A mobile robot's 2.6 kg battery, 130 mm long, 170 mm wide and 75 mm high, stands on a steel base plate and must be held down and kept from sliding when a van's shocks reach 3 g, about 77 N; a 6 mm foam pad lies on top of it. From the battery's centre, the plate offers M5 threads at 40 mm fore and aft and 102 mm to each side, while posts limit the width to 118 mm each side and a shelf limits the length to 70 mm toward the rear. The same part carries a 0.7 kg computer on four M4 screws at 40 mm fore and aft and 67 mm to each side, and must leave free the battery's lead, which comes out of the rear end 68 mm off centre and 61 mm up; 1,000 are needed a year.

The battery has no fixing points, so I enclose it. A top-hat section across the pack holds it down and sideways, and a short lip at each end stops it lengthways. All of this folds from one piece of 1.9 mm DC01 sheet, laser-cut and zinc-plated, which needs no press tool.

The inside is 172 mm wide and the lips stand 132 mm apart, so the pack has 1 mm of play on every side. The roof's inner face is 79.2 mm above the plate. That squeezes the pad from 6 to 4.2 mm, which presses the pack down and takes up its height tolerance.

The lips are 40 mm wide and reach 22 mm down, which leaves the lead free at 68 mm off centre. The feet end at 111 mm, clear of the posts, with 5.5 mm holes for the M5 screws. The roof doubles as the computer's shelf. Thread cut in 1.9 mm sheet would be too short for M4, so its four 5.4 mm holes take clinch nuts.

CAD program (CadQuery, mm):

```python
"""Battery cover. Holds the battery down on all sides, and is the computer's shelf."""

import cadquery as cq

THIN_SHEET = 1.9
CLEAR, CLINCH_HOLE = {3: 3.4, 4: 4.5, 5: 5.5, 6: 6.6}, {4: 5.4, 5: 6.4}
BATTERY = (130, 170, 75)
BATTERY_PLAY = 1
PAD_SQUEEZED = 4.2
BATTERY_SCREWS, COMPUTER_SCREWS = (2 * 40, 2 * 102), (2 * 40, 2 * 67)  # spacing in x and y

t, top = THIN_SHEET, BATTERY[2] + PAD_SQUEEZED + THIN_SHEET
end = BATTERY[0] / 2 + BATTERY_PLAY + t
w = BATTERY[1] / 2 + BATTERY_PLAY + t
foot = 23

# A top-hat section across y that stands on z = 0; bends are t inside and 2 t outside
hat = (
    cq.Workplane("YZ")
    .polyline([
        (w + foot, t), (w, t), (w, top), (-w, top), (-w, t), (-w - foot, t),
        (-w - foot, 0), (-w + t, 0), (-w + t, top - t), (w - t, top - t), (w - t, 0), (w + foot, 0),
    ])
    .close()
    .extrude(BATTERY[0] / 2 - 10, both=True)
)
hat = hat.edges("|X").edges("not(<Z or >Z)").filter(lambda e: abs(e.Center().y) < w + 1).fillet(t)
hat = hat.edges("|X").edges("<Z or >Z").filter(lambda e: abs(e.Center().y) < w + 1).fillet(2 * t)

# Tabs folded down over the battery's ends
tabs = (
    cq.Workplane("XZ")
    .polyline([
        (end, top - 22), (end, top), (-end, top), (-end, top - 22),
        (-end + t, top - 22), (-end + t, top - t), (end - t, top - t), (end - t, top - 22),
    ])
    .close()
    .extrude(20, both=True)
)
tabs = tabs.edges("|Y").edges("not(<Z or >Z)").fillet(t)
tabs = tabs.edges("|Y").edges(">Z").fillet(2 * t)

battery_holes = cq.Workplane("XY").rarray(*BATTERY_SCREWS, 2, 2).circle(CLEAR[5] / 2).extrude(t)
computer_holes = (
    cq.Workplane("XY", origin=(0, 0, top - t))
    .rarray(*COMPUTER_SCREWS, 2, 2)
    .circle(CLINCH_HOLE[4] / 2)
    .extrude(t)
)

result = hat.union(tabs).cut(battery_holes).cut(computer_holes)
```
